Please design the cover for the cable room in the underside of a robot's base.

Heights are from the base's mounting face. The room is round, 384 mm across at its mouth. Four bosses in it have M4 threads on a 344 mm circle, at 45° to the axes, and their faces lie 6 mm above the mounting face. A plug panel hangs down to 12 mm, and an earth wire beside it to 7.75 mm.

In use the base stands on a plate with a 380 mm round opening, and a fitter takes the cover out downward through it. On the bench the base is set down flat, so nothing may stand out below the mounting face, screw heads included.

It carries no load beyond its own weight, and keeps dust and fingers off the plugs. 200 a year.

There are 6 mm between the bosses and the mounting face. The sheet takes 2 and an M4 cap screw's head would take 4, which leaves nothing: a sheet 0.1 mm too thick would push the heads out below the mounting face. So the cover is held by M4 button-head screws, ISO 7380, whose heads are 2.2 mm high. A rubber ring between disc and bosses takes another 1 mm, and the heads stay 0.8 mm inside. A 2 mm sheet is stiff enough for a cover that carries only itself, and with the ring on top it stays 6 mm below the plug panel and 1.75 mm below the earth wire.

The diameter is set by the way out. At 374 mm the disc has 3 mm to spare all round in the 380 mm opening, so it can be tilted slightly and still drop through. It leaves a gap of about 5 mm to the room's wall, small enough to keep fingers out. Dust would still get through, so the disc alone would miss that need: a ring of soft NBR rubber, 1 mm thick, 386 mm outside and 320 mm inside, is stuck on the disc's top, with a 4.5 mm hole for each screw. It reaches 6 mm past the disc's edge, 1 mm more than the gap, so its rim bends down against the wall and closes the gap all round. The rim hangs about 3 mm below the disc's top, which lies 5 mm above the mounting face, so it stays inside too. In the 380 mm opening it simply folds. The model is of the disc alone; the ring and the screws are fitted to it.

A flat S235 disc needs one laser cut, with four 4.5 mm holes on the 344 mm circle and no forming. Zinc plating protects it where paint would be scratched each time it comes off.

The model, in FreeCAD:

```python
"""Base plate. z = 0 is its underside, which lies 3 mm above the base's mounting face."""

import math
import FreeCAD as App
import Part
from FreeCAD import Vector

CLEAR = {3: 3.4, 4: 4.5, 5: 5.5, 6: 6.6, 8: 9, 10: 11, 12: 13.5}
PLATE_D = 374
PLATE_SCREW_R = 172
BASE_PLATE_T = 2


def polar(r, turn):
    return r * math.cos(math.radians(turn)), r * math.sin(math.radians(turn))


def circle(d, count, start=0):
    return [polar(d / 2, start + 360 * k / count) for k in range(count)]


PLATE_SCREWS = circle(2 * PLATE_SCREW_R, 4, 45)

plate = Part.makeCylinder(PLATE_D / 2, BASE_PLATE_T)  # a rubber ring 386x320x1 is stuck on its top
plate = plate.cut([Part.makeCylinder(CLEAR[4] / 2, BASE_PLATE_T, Vector(x, y, 0)) for x, y in PLATE_SCREWS])  # for button heads, ISO 7380

result = plate
Part.show(result)
```
